- Needed: a support for the upper edge of a van's plastic rear bumper, two per van, 1,000 a year.
- Datum: the top face of the rearmost frame crossmember, a 50 mm square steel tube, and its rear side.
- The bumper's skin is upright, its inner face 44 mm behind that side.
- One 4.8 mm tapping screw, driven from behind, holds the skin 18 mm below the crossmember's top.
- The skin grows with heat and slides under its washer, so the rest must give it a flat face.
- Load: the bumper with lamps weighs 5 kg. Six screws share it, so 25 N each at 3 g.
- Wet, salty surroundings.

An angle bridges the 44 mm: one leg lies on the crossmember, the other hangs down behind the skin. I cut it by laser from 2 mm DC01 and fold it once. It is 40 mm wide.

The level leg is 66 mm long, so 22 mm of it lap the crossmember for welding. Lying on the top face, it sets its own height. The hanging leg is 32 mm high. The screw's hole is 18 mm below the level leg's underside, clear of the bend, with 10 mm of metal beneath it.

The hole is 3.8 mm, so the tapping screw cuts its own thread and no nut has to be held inside the bumper. With 25 N on 44 mm of overhang, the level leg bends at 41 MPa, well within soft sheet steel.

The model, in build123d:

```python
"""Bumper rest. The origin is the middle of the screw's hole, on the face that meets the skin:
18 mm below the crossmember's top and 44 mm behind its rear side. y points up, z to the rear."""

from math import dist
from build123d import *

STAY_T = 2
REST_DROP = 18
CUT = Mode.SUBTRACT


def rounds(d, start, end, points=((0, 0),), plane=Plane.XY, mode=Mode.ADD):
    """Bosses or holes at points of a plane, from start to end along its normal."""
    with BuildSketch(plane.offset(start)) as circles:
        with Locations(*points):
            Circle(d / 2)
    extrude(circles.sketch, end - start, dir=plane.z_dir, mode=mode)


def outline(points):
    """A polygon; a third number on a point is the radius of that corner."""
    with BuildSketch() as shape:
        Polygon(*[p[:2] for p in points], align=None)
        for r in {p[2] for p in points if len(p) > 2}:
            fillet([v for v in shape.vertices() if any(p[2:] == (r,) and dist(p[:2], (v.X, v.Y)) < 0.001 for p in points)], r)
    return shape.sketch


def plate(points, start, end, plane=Plane.XY, mode=Mode.ADD):
    extrude(plane.offset(start) * outline(points), end - start, dir=plane.z_dir, mode=mode)


def folded(points, t, r, half, plane=Plane.XZ):
    """Folded sheet: points run along one face, the metal lies to their left, r is the inside radius."""
    p = [Vector(*q) for q in points]
    ways = [(b - a).normalized() for a, b in zip(p, p[1:])]
    near, far = [], []
    for q, a, b in zip(p, ways[:1] + ways, ways + ways[-1:]):
        o, turn = q + Vector(-a.Y - b.Y, a.X + b.X) * (t / (1 + a.dot(b))), a.cross(b).Z
        radii = [(), ()] if abs(turn) < 1e-6 else [(r + t,), (r,)] if turn > 0 else [(r,), (r + t,)]
        near.append((q.X, q.Y, *radii[0]))
        far.append((o.X, o.Y, *radii[1]))
    plate(near + far[::-1], -half, half, plane)


with BuildPart() as angle:
    folded([(REST_DROP + STAY_T, -66), (REST_DROP + STAY_T, 0), (-12, 0)], STAY_T, STAY_T, 20, Plane.YZ)
    rounds(3.8, -STAY_T, 0, mode=CUT)

result = angle.part
```
